At each end of a motor's stator the coil heads of three phases lie in three planes, one behind the other. This piece insulates one plane from the next; there are two at each end, 20,000 a year in all.

- Heads are bundles 7.4 mm thick, between 41.0 and 48.4 mm radius. Three lie in each plane, 120 degrees apart.
- Legs of the later coils rise past them on the inside, reaching out to 40.2 mm radius. Up to two legs cross each head, 10 degrees to either side of its middle.
- The housing's bore is 102 mm at the narrower end.
- The piece is laid on after one phase is wound and before the next.
- 155 °C; full voltage between phases from a 600 V link; laced and impregnated afterwards.

Two gaps need film: the flat one between planes, and the upright one between a head and the legs that pass it. One blank serves both.

A ring from 41 to 49 mm radius covers the heads. It is 0.25 mm thick, so it adds little to the length of the winding. Six flaps on its inner edge fold down at 10 degrees to either side of each head's middle. They stand between 40.25 and 40.5 mm radius, in the 0.8 mm gap between legs and heads, and are 7.4 mm long to cover a bundle's full height. Their width is 10 mm, against a leg of 7.4.

The inner edge is an 18-sided polygon, so each flap has a straight line to fold on. The film is PPSU, which takes 155 °C; it is cut on a steel-rule die and its flaps are folded hot.

The model, in build123d:

```python
"""Phase separator. The ring parts two planes of heads; its flaps part the heads under it from the legs that rise past them."""

from build123d import *

SLOTS = 18
SLOT_ANGLE = 360 / SLOTS
SEPARATOR_D, SEPARATOR_BORE, SEPARATOR_T = 98, 82, 0.25
FLAP_W, FLAP_L, FLAP_R = 10, 7.4, 0.5  # folded down between a head and each leg that crosses it
FLAP_ANGLES = [120 * k + way * SLOT_ANGLE / 2 for k in range(3) for way in (1, -1)]

edge = SEPARATOR_BORE / 2
with BuildPart() as flap:
    with BuildSketch(Plane.XZ):
        for more, mode in ((SEPARATOR_T, Mode.ADD), (0, Mode.SUBTRACT)):
            with Locations((edge, -FLAP_R)):
                SlotCenterPoint((0, -FLAP_L), (0, 0), 2 * (FLAP_R + more), mode=mode)
        with Locations((edge, -FLAP_L)):
            Rectangle(FLAP_L, 2 * FLAP_L, align=(Align.MAX, Align.MIN), mode=Mode.INTERSECT)
    extrude(amount=FLAP_W / 2, both=True)
with BuildPart() as separator:
    with BuildSketch():
        Circle(SEPARATOR_D / 2)
        RegularPolygon(edge, SLOTS, major_radius=False, mode=Mode.SUBTRACT)
    extrude(amount=SEPARATOR_T)
    for angle in FLAP_ANGLES:
        add(flap.part, rotation=(0, 0, angle))

result = separator.part
```
